A 230 g toy robot drives over table tops and thin mats on two wheels. Their hard plastic rims need a tread that grips and leaves no marks.

- Rim: 26 mm across and 7 mm wide, with edges chamfered 0.3 mm.
- Round the rim's middle runs a ridge 1.6 mm wide and 0.6 mm high, broken by six equal gaps, each 3 mm long.
- The axle's centre is 15 mm above the floor.
- The tread must not creep round the rim at 0.041 N m, nor come off sideways when the toy turns on the spot.
- It is fitted by hand, without adhesive.
- Openings in the toy's floor allow 9.6 mm across the wheel.
- 400,000 are needed each year.

Fitting by hand without adhesive means the tread must stretch over the ridge and then lock there. A non-marking TPE does that and can be injection-moulded and stripped off its core.

The bore is 25.4 mm for the 26 mm rim, about 2% of stretch. A groove inside takes the ridge and stops the tyre from walking off sideways. Six keys left standing in the groove fill the ridge's gaps and carry the torque: 0.041 N m at 13 mm is about 3 N, shared by all six, so grip on the smooth rim is not relied on.

The outside is 30 mm, as the axle's height asks, and the width matches the rim at 7 mm. Thirty-six shallow grooves, 0.35 mm deep, give the tread edges to bite with; at least 1.1 mm of rubber remains over the ridge. The outer corners are rounded 0.8 mm, which eases turning on the spot.

CAD program (CadQuery, mm):

```python
"""Tyre."""

import cadquery as cq

WHEEL_D = 30
WHEEL_W = 7
RIM_D = 26
RIDGE_H = 0.6
RIDGE_W = 1.6
RIDGE_PRESS = 0.1
TYRE_BORE_D, TREAD_GROOVES, TYRE_KEYS, TYRE_KEY_W = 25.4, 36, 6, 3


def rim_ridge(tight=0):
    """The ridge round the rim. The tyre's keys fill its gaps, and carry the torque."""
    plane = cq.Workplane("XY").workplane(offset=(WHEEL_W - RIDGE_W) / 2)
    gaps = (
        plane.polarArray(RIM_D / 2, 180 / TYRE_KEYS, 360, TYRE_KEYS)
        .rect(4 * RIDGE_H, TYRE_KEY_W)
        .extrude(RIDGE_W)
    )
    return plane.circle((RIM_D - tight) / 2 + RIDGE_H).extrude(RIDGE_W).cut(gaps)


grooves = (
    cq.Workplane("XY")
    .polarArray(WHEEL_D / 2 + 0.15, 5, 360, TREAD_GROOVES)
    .circle(0.5)
    .extrude(WHEEL_W)
)

tyre = (
    cq.Workplane("XY")
    .circle(WHEEL_D / 2)
    .circle(TYRE_BORE_D / 2)
    .extrude(WHEEL_W)
    .edges(cq.selectors.RadiusNthSelector(-1))
    .fillet(0.8)
    .cut(rim_ridge(RIDGE_PRESS))
    .cut(grooves)
)

result = tyre
```
